A floor robot's battery goes in from below, and this hatch closes its box. A user opens it with a screwdriver every few years. The datum is the centre of the hatch's outer face, which is level with the robot's underside; depths run inward.

- Recess in the chassis: 112.6 × 50.6 mm, corners R4.3, 1.6 mm deep.
- Screw places at (±47.5, ±18.5) mm: round cups 8.4 mm across and 3.6 mm deep, with pilots for 2.2 mm screws below. Heads are 4.2 mm across and 1.8 mm high.
- The battery, 69 mm long, 37.4 mm wide and centred, rests on the inner face; its long edges are rounded by 9.2 mm, and its box is 71 × 39.4 mm inside. Its weight and a foam pad behind it press outward with 10 N.
- The floor is 10 mm away, and door strips slide along the underside, so nothing may stand out.
- Dust and damp from mopping.
- 100,000 a year.

ABS with 20% glass fibre, injection moulded: the hatch is a plate with four cups and two ribs, and a plain two-part mould makes it.

The plate is 112 × 50 × 1.6 mm. It fills the recess flush and leaves 0.3 mm all round. The battery is stiff and bears near its ends, 13 mm inside the screws, so the plate bends with 5 N × 13 mm = 65 N mm. Across 50 mm, where the plate is 1.3 mm thick, that is 65 / 14 = 4.6 MPa, which the ABS bears. Stiffness asks for more. The plate's ends run 8.5 mm past the screws and bear on the recess's floor, so they can hardly turn; even so, the middle of a flat plate in plain ABS (2,200 MPa) would bow out by 0.3 mm, and by about twice that over the years, as ABS creeps, where nothing may stand out. The glass fibre gives 5,000 MPa. Two ribs on the inner face, 68 mm long, 1 mm thick and 3.5 mm high, raise the section from 9 to about 50 mm⁴. They stand 18.8 mm to either side of the long centre line, where they clear the box's walls by 0.4 mm, and the battery's rounded edges even if it lies 1 mm off centre. The middle then bows by about 0.1 mm, and by 0.2 mm over the years if this grade creeps as much. A hollow right across the outer face, 84 mm long and 0.3 mm deep, between the screws, keeps it below the underside.

A 1.6 mm plate can't hide a screw head 1.8 mm high. At each screw a boss 8 mm across therefore reaches 3.6 mm deep into the chassis's cup. Its counterbore is 5 mm wide and 2.1 mm deep, so the head lies 0.3 mm below the surface with 1.5 mm of plastic under it. The four bosses also locate the hatch, with 0.2 mm round each.

The model, in CadQuery:

```python
"""Battery hatch."""

import cadquery as cq

RIB_DRAFT = 0.6
SMALL_CLEAR = 2.4
HATCH, HATCH_T, HATCH_SCREWS = (112, 50), 1.6, (95, 37)
RIB, RIB_Y = (68, 1, 3.5), 18.8  # length, thickness and height; they stand beside the battery's rounded edges
HOLLOW = (84, 0.3)  # length and depth; the plate bows into it under the battery

plate = (
    cq.Workplane("XY")
    .rect(*HATCH)
    .extrude(HATCH_T)
    .edges("|Z")
    .fillet(4)
)
hollow = cq.Workplane("XY").rect(HOLLOW[0], HATCH[1] + 1).extrude(HOLLOW[1])
ribs = (
    cq.Workplane("XY", origin=(0, 0, HATCH_T))
    .pushPoints([(0, -RIB_Y), (0, RIB_Y)])
    .rect(*RIB[:2])
    .extrude(RIB[2], taper=RIB_DRAFT)
)

screws = cq.Workplane("XY").rarray(*HATCH_SCREWS, 2, 2)
posts = screws.circle(8 / 2).extrude(3.6)
heads = screws.circle(5 / 2).extrude(2.1)
shanks = screws.circle(SMALL_CLEAR / 2).extrude(3.6)

hatch = plate.cut(hollow).union(ribs).union(posts).cut(heads).cut(shanks)

result = hatch
```
